Datum: the hinge pin's axis, which crosses the shaft at right angles; distances run back along the shaft.

- Carries the top of a motion platform's leg on an overhung, turning shaft.
- Front: a fork with ears 48 mm wide and 38 mm apart straddles it on a 20 mm pin and swings up to 48° toward the shaft, its slot 58 mm deep, with a nick 8 mm deep in each edge of the slot's floor to clear the shaft. Two combined needle bearings sit in the shaft: cups 26 x 14 mm, thrust races 35 x 4 mm, 2 mm of gap at each ear.
- Behind: a seal for a 45 mm diameter at 73 to 80 mm, and two 35 mm bore tapered bearings, 18 mm wide, at 81 and 142 mm.
- An end cap with an M10 screw and a 1 mm shim preloads them.
- Load: 12.3 kN across the shaft at the pin at the drive's peak, 4.1 kN rated.
- Dust and splashes. 240 a year.

The overhang decides the material. At the relief under the first bearing's front edge the shaft is 34 mm thick: 12.3 kN x 83 mm / 3,860 mm³ = 265 MPa. 42CrMo4 bought quenched and tempered, not annealed, yields at 650 MPa in this thickness and carries that without further heat treatment. The relief's 1 mm corners raise the stress about 2.2 times. At the rated 4.1 kN that makes 2.2 x 88 MPa = 194 MPa, under the 300 MPa or so that the turned steel bears without end. At the peak it makes 583 MPa, which the steel doesn't bear without end: the peak is for rare jolts, not for every stroke. It is turned, milled, ground on the bearing seat and under the seal, and zinc plated with both of these and the cross bore masked, as 0.008 mm of zinc would change a fit by 0.016 mm.

The diameters step down to the rear, 54, 45 and 35 mm, so the seal slides on from behind and the bearings are pressed on after it, onto a 35.03 mm seat. The end stops at 159 mm, 1 mm short of the rear bearing's back face, which leaves room for the shim.

Two flats, 33.9 mm apart, leave the 2 mm gaps at the ears. On a 54 mm head they are 42 mm wide, enough for the 35.2 mm race seats. They run back to 60 mm, because at 48° the fork's ears swing past the 45 mm neck as far back as about 50 mm.

The 25.98 mm cross bore is cut right through, so both needle cups line up.

The part in CadQuery (millimetres):

```python
"""Swivel shaft. The hinge pin's axis is the y axis; the shaft runs back from it toward -z."""

import math
import cadquery as cq

PITCH = 1.5  # M10, ISO 261, coarse
LEAD_IN = 0.5
RELIEF_R = 1
DRILL_POINT = 140
TOP_R = 752
FRAME_R = 694
TOP_PAD_W = 110
PIN_D = 20
NEEDLE_D = 26
NEEDLE_SEAT = NEEDLE_D - 0.02
THRUST_D, THRUST_T, THRUST_SEAT, THRUST_SUNK = 35, 4, 35.2, 2.3  # its thrust race
JOINT_SHIM, END_PLAY = (PIN_D + 0.1, THRUST_D, 0.3), 0.06  # a shim at each ear, chosen from 0.1 to 0.5 thick to leave this end play
EAR_GAP = THRUST_T - THRUST_SUNK + JOINT_SHIM[2] + END_PLAY / 2
ROD_FORK_IN = 19
PILLOW_FRONT = TOP_R - FRAME_R
PILLOW_BACK = 15
TAPER_ID = 35
SEAL_ID = 45
SEAL_ROOM = 8
SHAFT_SHIM = (25, 35, 1)  # DIN 988, chosen to preload the bearings when the cap is screwed down hard
HEAD_D, HEAD_START, HEAD_END, HEAD_FLAT, HEAD_FLAT_END = 54, -36, 22, ROD_FORK_IN - EAR_GAP, -60
SHAFT_SEAT, SHAFT_END = -PILLOW_FRONT - PILLOW_BACK - SEAL_ROOM, -PILLOW_FRONT - TOP_PAD_W + SEAL_ROOM + SHAFT_SHIM[2]
EDGE = 1
TAP_D, TAP_DEPTH = 10, 24

# the turned shaft, each outside corner chamfered
taper_r, seal_r, head_r = (TAPER_ID + 0.03) / 2, SEAL_ID / 2, HEAD_D / 2
shaft = (
    cq.Workplane("XZ")
    .polyline([
        (0, SHAFT_END),
        (taper_r - EDGE, SHAFT_END),
        (taper_r, SHAFT_END + EDGE),
        (taper_r, SHAFT_SEAT),
        (seal_r - EDGE, SHAFT_SEAT),
        (seal_r, SHAFT_SEAT + EDGE),
        (seal_r, HEAD_START),
        (head_r - EDGE, HEAD_START),
        (head_r, HEAD_START + EDGE),
        (head_r, HEAD_END - EDGE),
        (head_r - EDGE, HEAD_END),
        (0, HEAD_END),
    ])
    .close()
    .revolve(360, (0, 0, 0), (0, 1, 0))
)

# relief at the bearing's shoulder
relief_r, relief_start = (TAPER_ID - 1) / 2, SHAFT_SEAT - 3
relief = (
    cq.Workplane("XZ")
    .moveTo(100, relief_start)
    .lineTo(relief_r + RELIEF_R, relief_start)
    .tangentArcPoint((-RELIEF_R, RELIEF_R), relative=True)
    .lineTo(relief_r, SHAFT_SEAT - RELIEF_R)
    .tangentArcPoint((RELIEF_R, RELIEF_R), relative=True)
    .lineTo(100, SHAFT_SEAT)
    .close()
    .revolve(360, (0, 0, 0), (0, 1, 0))
)
shaft = shaft.cut(relief)

# flats on the head
flat = (
    cq.Workplane("XY")
    .box(2 * HEAD_D, HEAD_D - HEAD_FLAT, HEAD_END - HEAD_FLAT_END, centered=(True, False, False))
    .translate((0, HEAD_FLAT, HEAD_FLAT_END))
)
shaft = shaft.cut(flat).cut(flat.mirror("XZ"))

# needle bearing bore with a thrust race seat at each end, all with lead-ins
seat_floor = HEAD_FLAT - THRUST_SUNK
bore_end = [
    (NEEDLE_SEAT / 2, seat_floor - LEAD_IN),
    (NEEDLE_SEAT / 2 + LEAD_IN, seat_floor),
    (THRUST_SEAT / 2, seat_floor),
    (THRUST_SEAT / 2, HEAD_FLAT - 0.3),
    (THRUST_SEAT / 2 + 0.3, HEAD_FLAT),
    (0, HEAD_FLAT),
]
pin_bore = (
    cq.Workplane("XY")
    .polyline([(r, -y) for r, y in reversed(bore_end)] + bore_end)
    .close()
    .revolve(360, (0, 0, 0), (0, 1, 0))
)
shaft = shaft.cut(pin_bore)

# tapped hole in the shaft's end; its drill goes deeper than the thread
core_r = (TAP_D - PITCH) / 2
drill_deep = TAP_DEPTH + 3 * PITCH
drill_tip = drill_deep + core_r / math.tan(math.radians(DRILL_POINT / 2))
tapped = (
    cq.Workplane("XZ", origin=(0, 0, SHAFT_END))
    .polyline([
        (0, 0),
        (TAP_D / 2, 0),
        (TAP_D / 2, TAP_DEPTH),
        (core_r, TAP_DEPTH),
        (core_r, drill_deep),
        (0, drill_tip),
    ])
    .close()
    .revolve(360, (0, 0, 0), (0, 1, 0))
)
shaft = shaft.cut(tapped)

result = shaft
```
